Each of two mirror-image arm shafts is turned by a worm. Design the toothed part on the shaft; 300 are needed a year, and one piece for both sides is wanted.

- Worm: hardened steel, greased, single start, right-handed on both sides, normal module 1.25, pitch diameter 15 mm, 32.59 mm from the shaft's axis. Ratio 40:1.
- Swing, from the middle position: 42° one way and 28° the other, reversed on the second shaft.
- Shaft: 8 mm, with a flat at its upper end. A bearing's inner ring lies 10.48 below the worm's axis, and this part must press on it.
- Torque: 1 N m in use, 2.4 at most.
- A spring that takes up the play hooks on an M3 post, 20 mm from the axis and 65° from the direction of the worm, on opposite sides for the two shafts. It pulls with up to 39 N.
- Play between the teeth: about 0.04 mm.

A full wheel isn't needed for 70° of swing. I keep 126° of a 40-tooth wheel, 63° to each side. At the 42° end about 20° of teeth, over two pitches, remain beyond the worm's middle. Because its outline is symmetrical and both worms have the same hand, it serves both shafts. It has an M3 hole at 65° on each side for the spring post.

Phosphor bronze slides well on a hardened worm. The blank is milled and reamed, then hobbed on its own bore, so that the teeth run true to the shaft.

The pitch radius is 25.1. At 2.4 N m a tooth carries 96 N. With a face 8 wide that gives 96/(8 x 1.25 x 0.39) = 25 MPa, which is low for bronze.

A boss, 11.5 across, reaches 6.5 below the teeth and bears on the bearing's inner ring. An M4 set screw opposite the teeth holds the flat.

The part in CadQuery (millimetres):

```python
"""Sector. Part of a 40-tooth worm wheel, with a tooth on +X."""

import math
import cadquery as cq

LINK = 3.04
LEAD_IN = 0.4
PLATE_Z = 22
LOW_ARM_Z = 4.5
BALL_W = 5
LEFT_POST = 4
LEFT_ELBOW_Z = LOW_ARM_Z + LEFT_POST + BALL_W / 2
LEFT_FOREARM_Z = LEFT_ELBOW_Z - LINK / 2
SHIM = 0.5
WRIST_Z = LEFT_FOREARM_Z + LINK + SHIM
SLEEVE_L = 14.5
LIFT_SPACER = 3.5
WRIST_BALL_Z = WRIST_Z + 8 + SLEEVE_L + BALL_W / 2
LOW_BAR_Z = WRIST_BALL_Z - LINK / 2
LIFT_ARM_Z = LOW_BAR_Z + LINK + LIFT_SPACER
HIGH_BAR_Z = LIFT_ARM_Z + 5 + LIFT_SPACER
ROCKER_TOP = HIGH_BAR_Z + LINK
CAM_D = 18.2
CAM_THROW = 1.2
CAM_PLAY = 1
MOTOR_Z = ROCKER_TOP + CAM_PLAY + CAM_D / 2 - CAM_THROW
WORM_MODULE, SECTOR_TEETH, WORM_D, SECTOR_W, SECTOR_SPAN, SECTOR_BACKLASH = 1.25, 40, 15, 8, 63, 0.04
SECTOR_POST = 20
POST_ANGLE = 65
WORM_HELIX = math.degrees(math.asin(WORM_MODULE / WORM_D))
WORM_LEAD = math.pi * WORM_MODULE / math.cos(math.radians(WORM_HELIX))
SECTOR_R = WORM_LEAD * SECTOR_TEETH / (2 * math.pi)
HOUSING_L = 31
SECTOR_BOSS = MOTOR_Z - SECTOR_W / 2 - PLATE_Z - HOUSING_L


def polar(r, angle):
    return r * math.cos(math.radians(angle)), r * math.sin(math.radians(angle))


def outline(corners):
    """A closed sketch through corners (u, v) or (u, v, radius)."""
    points = [c[:2] for c in corners]
    sketch = cq.Sketch().polygon([*points, points[0]])
    for u, v, radius in (c for c in corners if len(c) == 3):
        sketch = sketch.reset().vertices(cq.selectors.NearestToPointSelector((u, v, 0))).fillet(radius)
    return sketch.reset()


def tooth_gap(z, angle, module, teeth, backlash):
    """The room between two involute teeth of 20 degrees, at a level and an angle from X."""
    pitch, pressure = module * teeth / 2, math.radians(20)
    base, root, tip = pitch * math.cos(pressure), pitch - 1.25 * module, pitch + 1.2 * module
    involute = lambda r: math.tan(a := math.acos(min(base / r, 1))) - a
    half = lambda r: (math.pi * module / 2 + backlash) / (2 * pitch) + involute(r) - involute(pitch)
    point = lambda r, side: (r * math.cos(half(r)), side * r * math.sin(half(r)))
    start = max(base, root + 0.05)
    radii = [start + (tip - start) * k / 5 for k in range(6)]
    return (
        cq.Workplane("XY", origin=(0, 0, z))
        .transformed(rotate=(0, 0, angle))
        .moveTo(*point(root, 1))
        .lineTo(*point(start, 1))
        .spline([point(r, 1) for r in radii[1:]], includeCurrent=True)
        .lineTo(*point(tip, -1))
        .spline([point(r, -1) for r in radii[-2::-1]], includeCurrent=True)
        .lineTo(*point(root, -1))
        .close()
        .val()
    )


SECTOR_POST_AT = polar(SECTOR_POST, POST_ANGLE)


def sector_blank():
    tip, (post_x, post_y) = SECTOR_R + WORM_MODULE, SECTOR_POST_AT
    flank = [polar(26, SECTOR_SPAN), (*polar(22.8, SECTOR_SPAN), 3.3)]
    half = [*flank, (1, 23, 4), (-10, 5, 5)]
    web = outline([*half, *[(x, -y, *radius) for x, y, *radius in half[::-1]]])
    body = (
        cq.Workplane("XY")
        .lineTo(*polar(tip, -SECTOR_SPAN))
        .threePointArc((tip, 0), polar(tip, SECTOR_SPAN))
        .close()
        .extrude(SECTOR_W / 2, both=True)
        .union(cq.Workplane("XY").placeSketch(web).extrude(SECTOR_W / 2, both=True))
        .union(cq.Workplane("XY").circle(11.5 / 2).extrude(-SECTOR_W / 2 - SECTOR_BOSS))
    )
    # Bore along Z with a lead-in
    body = body.faces("<Z").workplane(origin=(0, 0, 0)).hole(8)
    body = body.faces("<Z").edges(cq.selectors.RadiusNthSelector(0)).chamfer(LEAD_IN)
    posts = (
        cq.Workplane("XY")
        .pushPoints([(post_x, -post_y), (post_x, post_y)])
        .circle(3 / 2)
        .extrude(SECTOR_W, both=True)
    )
    return body.cut(posts).cut(cq.Workplane("YZ").circle(4 / 2).extrude(-10))


module, pitch = 2 * SECTOR_R / SECTOR_TEETH, 360 / SECTOR_TEETH
twist = math.degrees(math.tan(math.radians(WORM_HELIX)) / SECTOR_R)
ends = (-SECTOR_W / 2 - 0.2, SECTOR_W / 2 + 0.2)
gap = cq.Solid.makeLoft([tooth_gap(z, twist * z, module, SECTOR_TEETH, SECTOR_BACKLASH) for z in ends], True)

result = sector_blank()
for k in range(-7, 7):
    result = result.cut(cq.Workplane(obj=gap).rotate((0, 0, 0), (0, 0, 1), pitch * (k + 0.5)))
```
